Inside a chair's bent seat hoop, of inner radius 154 mm, each front leg's socket breaks through the wood; this part closes the opening and backs the leg's tenon. Measured from the seat's centre and the hoop's underside, the tenon is upright, 24.9 mm across, centred at radius 162 and reaching 25.5 mm up, while a panel covers everything from 26 mm up. The leg carries 650 N on a foot 39 mm further out, which bends the joint by 25 N·m and pushes the tenon's top inward; the leg's plane lies 4.8° off the radius, to opposite hands on the left and right. Two go into each chair, 6,000 a year.

Beech, to match the hoop: sawn from a strip, routed, and drilled in a jig. It stays bare, because it is glued to both hoop and tenon.

The outer face follows the 154 mm radius. A 25 mm hollow in it fits the tenon and so places the block during gluing. The block is 26 mm thick in the middle, which leaves 21.5 mm behind the tenon. It is 24 mm high, 1 mm clear of the panel and of the hoop's underside, and 120 mm long for glue area.

Three countersunk holes take 4 × 40 screws. Two, 36 mm either side of the middle, pull the block to the hoop and bite 18 mm. The third locks the tenon, and is aimed 4.8° off the radius to lie in the leg's plane. All three are at mid-height, so the same block turned over serves the other side.

CAD program (FreeCAD, mm):

```python
"""Leg block, as it sits at the left leg. The origin is on the seat's axis at the block's mid-height, 13 mm above the hoop's underside, and x runs out through the socket."""

from math import atan2, cos, radians, sin
import FreeCAD as App
import Part
from FreeCAD import Vector

RING_R, RING_W = 185, 31
POST_FOOT, POST_KNEE = Vector(-188, 135, 0), Vector(42, -25, 395)
LEG_CIRCLE, LEG_ANGLE = 162, 45
LEG_SOCKET_D = 25
BLOCK_T, BLOCK_L, BLOCK_H, BLOCK_SCREW_Y = 26, 120, 24, 36  # widens the ring at each leg, and closes the socket on the inside
ARCH_SCREW_Z = (256, 233)
BLOCK_SCREW_HEAD_D, BLOCK_SCREW_HEAD_H, BLOCK_SCREW_CLEAR_D = 8, 2, 4.5  # countersunk
RIGHT = -1

RING_INNER_R = RING_R - RING_W
BLOCK_FACE_R = RING_INNER_R - BLOCK_T

# The tenon screw lies in the left leg's plane, which runs from the chair's right back post to the leg socket.
# It is taken at the height where an arch between post and leg is screwed on, measured from the floor
ARCH_GRIP_Z = sum(ARCH_SCREW_Z) / 2
ARCH_ON_POST = POST_FOOT + POST_KNEE * (ARCH_GRIP_Z / POST_KNEE.z)
DIAGONAL_ANGLE = atan2(
    LEG_CIRCLE * sin(radians(LEG_ANGLE)) - RIGHT * ARCH_ON_POST.y,
    LEG_CIRCLE * cos(radians(LEG_ANGLE)) - ARCH_ON_POST.x,
) - radians(LEG_ANGLE)
DIAGONAL = Vector(cos(DIAGONAL_ANGLE), sin(DIAGONAL_ANGLE), 0)
TENON_SCREW_REACH = (LEG_CIRCLE - BLOCK_FACE_R) / DIAGONAL.x

# On the inner face
TENON_SCREW = Vector(LEG_CIRCLE, 0, 0) - DIAGONAL * TENON_SCREW_REACH


def screw_hole(start, direction, depth):
    head_r = BLOCK_SCREW_HEAD_D / 2
    hole = Part.makeCylinder(BLOCK_SCREW_CLEAR_D / 2, depth, start, direction)
    countersink = Part.makeCone(head_r, 0, head_r, start, direction)  # 90 degrees
    return hole.fuse(countersink)


disc = Part.makeCylinder(RING_INNER_R, BLOCK_H, Vector(0, 0, -BLOCK_H / 2))
blank = Part.makeBox(2 * BLOCK_T, BLOCK_L, BLOCK_H, Vector(BLOCK_FACE_R, -BLOCK_L / 2, -BLOCK_H / 2))
socket = Part.makeCylinder(LEG_SOCKET_D / 2, 2 * BLOCK_H, Vector(LEG_CIRCLE, 0, -BLOCK_H))
block = disc.common(blank).cut(socket)

for y in (-BLOCK_SCREW_Y, BLOCK_SCREW_Y):
    block = block.cut(screw_hole(Vector(BLOCK_FACE_R, y, 0), Vector(1, 0, 0), BLOCK_T))

# The slanted screw's head also needs room above its countersink
block = block.cut(screw_hole(TENON_SCREW, DIAGONAL, TENON_SCREW_REACH))
block = block.cut(Part.makeCylinder(BLOCK_SCREW_HEAD_D / 2, BLOCK_SCREW_HEAD_H, TENON_SCREW, DIAGONAL * -1))

result = block.removeSplitter()
Part.show(result)
```
